Two seams of a servo's aluminium case must keep out dripping water (IP42) from −40 to 85 °C, and the case parts must still meet metal to metal. In each 98.7 × 48 mm seam a rebate 1.2 mm deep runs round the inside of four corner pads that hold the screws. It is open to the outside for 76 mm along each side and 24 mm across each end, with straight diagonals between. Except for three 20 mm stretches of one seam, and 40.5 mm along each side of the other, a wall closes its inner edge, 3.5 mm in from the outside, or 3.3 on the diagonals. The yearly need is 800.

A flat ring is enough, since the rebate lies in one plane and misses every screw. It is cut from NBR sheet, in a compound for −40 °C, with one stroke of a steel-rule die that makes window and outline together.

The sheet is 1.5 mm thick, so a 1.2 mm rebate squeezes it by 20 %. Rubber keeps its volume and must have room to bulge. The web is therefore 2.2 mm wide: 2.2 × 1.5 = 3.3 mm² in a rebate of 3.5 × 1.2 = 4.2 mm². A web as wide as the rebate would hold the metal faces apart.

The outer edge is set back 0.3 mm from the case's sides, and the corners are rounded to 1 mm.

CAD program (OpenSCAD, mm):

```openscad
// Gasket.

$fn = 96;

LENGTH = 98.7;
WIDTH = 48;
END = LENGTH / 2;
SIDE = WIDTH / 2;
SLIT_SIDE = 76;
SLIT_END = 24;
GASKET_T = 1.5;
GASKET_SET_BACK = 0.3;
GASKET_WEB = 2.2;  // the web leaves room to bulge in its rebate
GASKET_R = 1;

// The outline of the seams, which passes inside the corner pads, set in from the outside.
function octagon_corners(inset) =
    let (
        nx = SIDE - SLIT_END / 2,
        ny = END - SLIT_SIDE / 2,
        reach = nx * END + ny * SLIT_END / 2 - norm([nx, ny]) * (inset - 0.2),
        x = END - inset,
        y = SIDE - inset,
        xs = (reach - ny * y) / nx,
        ye = (reach - nx * x) / ny
    )
    [[x, ye], [xs, y], [-xs, y], [-x, ye], [-x, -ye], [-xs, -y], [xs, -y], [x, -ye]];

module octagon(inset, r = 0) {
    offset(r = r)
        offset(delta = -r)
            polygon(octagon_corners(inset));
}

module gasket() {
    linear_extrude(height = GASKET_T)
        difference() {
            octagon(GASKET_SET_BACK, GASKET_R);
            octagon(GASKET_SET_BACK + GASKET_WEB, GASKET_R);
        }
}

gasket();
```
